The stage under a wafer carrier leans by 20° about a cross shaft. This bracket hangs under the stage at one side, runs on the shaft and holds the tilt motor.

Origin: shaft axis in the stage's mid-plane; x outward, y backward, z up.

- Stage underside at z 40, with holes for M4 at x 38, y −10 and 35.
- Flanged bush for the shaft, pressed in from inside: 14 mm across, 11 mm long behind a flange 1 mm thick. The fixed yoke ends at x 29.9; leave the flange 0.1 mm.
- Motor axis at y 75, z 16; its face at x 45, its body outside. Pilot 22 × 2 mm, four M3 threads on a 28 mm circle.
- The motor's crank turns between x 25 and 33 and sweeps a radius of 22 mm.

The carrier weighs up to 9 kg. At full lean the crank's roller is 75 mm behind the shaft, and at the drive's peak it pushes with 16 / 0.075 = 213 N. Cleanroom; 80 a year.

The crank works truly only if motor and shaft keep their distance, so one piece holds both. It is milled from aluminium 6061-T6 and anodised, with both bores in the same block.

The bush's flange sets the inner face at x 31 and the motor sets the outer one at x 45: a plate 14 mm thick. It takes the whole bush, and the M4 threads for the stage stand in the middle of its top edge. The plate reaches 12 mm below the shaft's axis, which leaves 5 mm of metal under the bush.

At the motor the inside is cut back by 6 mm, to x 37. The screw heads there are 3 mm high and end at x 34, so the crank passes them by 1 mm; at full thickness it would strike the plate. The remaining 8 mm carry the motor's flange, and a 22.1 mm bore centres its pilot.

The part in build123d (millimetres):

```python
"""Tilt bracket. Here z counts from the floor, and the shaft's axis lies at z 850; x and y are the brief's."""

import math
from collections import namedtuple
from build123d import *

UP = (0, 0, 1)
DOWN = (0, 0, -1)
LEFT = (-1, 0, 0)
RIGHT = (1, 0, 0)
BACK = (0, 1, 0)
CUT = Mode.SUBTRACT


def pm(half, middle=0):
    """The two places that lie half to each side of middle."""
    return (middle - half, middle + half)


def grid(*axes):
    """Every point with one of the given values on each axis."""
    xs, ys, zs = (a if isinstance(a, (tuple, list)) else (a,) for a in axes)
    return [(x, y, z) for x in xs for y in ys for z in zs]


def polar(radius, angle):
    return (radius * math.cos(math.radians(angle)), radius * math.sin(math.radians(angle)))


def circle_of(count, diameter, z, start=45):
    return [(*polar(diameter / 2, start + 360 * k / count), z) for k in range(count)]


def seat(at, up=UP, along=None):
    """The place of a unit: its origin at `at`, its z along `up`, its x along `along`."""
    return Plane(at, x_dir=along or (BACK if abs(up[0]) > 0.9 else RIGHT), z_dir=up).location


def point(place, at):
    return tuple(round(v, 4) for v in (place * Pos(*at)).position)


def heading(place, way):
    return tuple(round(v, 6) for v in (place * Pos(*way)).position - place.position)


class Screws(namedtuple("Screws", "d length grip way heads kind", defaults=["Cap"])):
    """A pattern of like screws: thread, length, what they pass before the thread begins, the way they go in, and where their heads bear."""

    def on(self, *places):
        return self._replace(way=heading(places[0], self.way), heads=[point(p, h) for p in places for h in self.heads])

    @property
    def mouths(self):
        return [tuple(Vector(head) + Vector(self.way) * self.grip) for head in self.heads]


Thread = namedtuple("Thread", "pitch clear coarse head key")
METRIC = {3: Thread(0.5, 3.4, 3.6, 5.5, 2.5), 4: Thread(0.7, 4.5, 4.8, 7, 3), 5: Thread(0.8, 5.5, 5.8, 8.5, 4), 6: Thread(1, 6.6, 7, 10, 5), 8: Thread(1.25, 9, 10, 13, 6),
          10: Thread(1.5, 11, 12, 16, 8), 12: Thread(1.75, 13.5, 14.5, 18, 10), 16: Thread(2, 17.5, 18.5, 24, 14)}
LEAD_IN = 0.5  # chamfer on seats and shaft ends
LOAD_Z = 900
STAGE_T = 10
SKIRT_Z = 838
STAGE_UNDER = LOAD_Z - STAGE_T
BUSH_SEAT = 14
TILT_Z = 850
LUG_XS = (31, 45)
CRANK_Y = 75
CRANK_Z = 866
TILT_MOTOR = seat((LUG_XS[1], CRANK_Y, CRANK_Z), LEFT)
TILT_MOTOR_SCREWS = Screws(3, 12, 8, DOWN, circle_of(4, 28, 8))
TILT_BRACKET_SCREWS = Screws(4, 12, 5, DOWN, grid(38, (-10, 35), STAGE_UNDER + 5))
SKETCH_PLANES = {"X": (Plane.YZ, RIGHT), "Y": (Plane.XZ, BACK), "Z": (Plane.XY, UP)}


def outline(corners):
    """A sketch face through corners (u, v) or (u, v, radius); a negative radius is a chamfer."""
    spots, stations = [Vector(*c[:2]) for c in corners], []
    for k, corner in enumerate(corners):
        here = spots[k]
        if len(corner) < 3 or not corner[2]:
            stations.append([here])
            continue
        back, on = (spots[k - 1] - here).normalized(), (spots[(k + 1) % len(spots)] - here).normalized()
        if corner[2] < 0:
            stations.append([here - back * corner[2], here - on * corner[2]])
            continue
        half = math.acos(back.dot(on)) / 2
        leg, rise = corner[2] / math.tan(half), corner[2] / math.sin(half) - corner[2]
        stations.append([here + back * leg, here + (back + on).normalized() * rise, here + on * leg])
    edges = []
    for station, following in zip(stations, stations[1:] + stations[:1]):
        if len(station) > 1:
            edges.append(Edge.make_three_point_arc(*station) if len(station) == 3 else Edge.make_line(*station))
        if (following[0] - station[-1]).length > 1e-6:
            edges.append(Edge.make_line(station[-1], following[0]))
    return Face(Wire(edges))


def rect(us, vs, radius=0):
    return [(us[0], vs[0], radius), (us[1], vs[0], radius), (us[1], vs[1], radius), (us[0], vs[1], radius)]


def pad(axis, sketch, span, mode=Mode.ADD):
    """Extrudes a sketch over span along an axis; its u and v are y, z for X; x, z for Y; x, y for Z."""
    plane, way = SKETCH_PLANES[axis]
    face = sketch if isinstance(sketch, Face) else outline(sketch)
    extrude(face.moved(Pos(Vector(way) * min(span)) * plane.location), abs(span[1] - span[0]), dir=way, mode=mode)


def block(xs, ys, zs, mode=Mode.ADD):
    pad("Z", rect(xs, ys), zs, mode)


def boss(d, length, places, way=UP, mode=Mode.ADD):
    with Locations(*[seat(at, way) for at in places]):
        Cylinder(d / 2, length, align=(Align.CENTER, Align.CENTER, Align.MIN), mode=mode)


def bore(d, length, places, way=UP):
    boss(d, length, places, way, CUT)


def seat_bore(d, length, places, way=UP):
    """A bore with a lead-in at its mouth."""
    bore(d, length, places, way)
    with Locations(*[seat(at, way) for at in places]):
        Cone(d / 2 + LEAD_IN, d / 2 - LEAD_IN, 2 * LEAD_IN, align=(Align.CENTER, Align.CENTER, Align.MIN), mode=CUT)


def clearance_holes(screws, sunk=0):
    bore(METRIC[screws.d].clear, screws.grip, screws.heads, screws.way)
    if sunk:
        bore(METRIC[screws.d].head + 1, sunk, screws.heads, tuple(-v for v in screws.way))


def tapped_holes(screws, through=0):
    """Blind holes are tapped 1.5 pitches past the tip and drilled 2 further."""
    pitch = METRIC[screws.d].pitch
    depth = through or screws.length - screws.grip + 1.5 * pitch
    bore(screws.d, depth, screws.mouths, screws.way)
    if not through:
        bore(screws.d - pitch, depth + 2 * pitch, screws.mouths, screws.way)


with BuildPart() as bracket:
    pad("X", [(-16, TILT_Z - 12, 10), (CRANK_Y + 22, TILT_Z - 12, 10), (CRANK_Y + 22, STAGE_UNDER), (-16, STAGE_UNDER)], LUG_XS)
    block((LUG_XS[0], LUG_XS[1] - 8), pm(28, CRANK_Y), (SKIRT_Z, STAGE_UNDER), CUT)
    seat_bore(BUSH_SEAT, LUG_XS[1], [(LUG_XS[0], 0, TILT_Z)], RIGHT)
    bore(22.1, LUG_XS[1], [(0, CRANK_Y, CRANK_Z)], RIGHT)
    clearance_holes(TILT_MOTOR_SCREWS.on(TILT_MOTOR))
    tapped_holes(TILT_BRACKET_SCREWS)

result = bracket.part
```
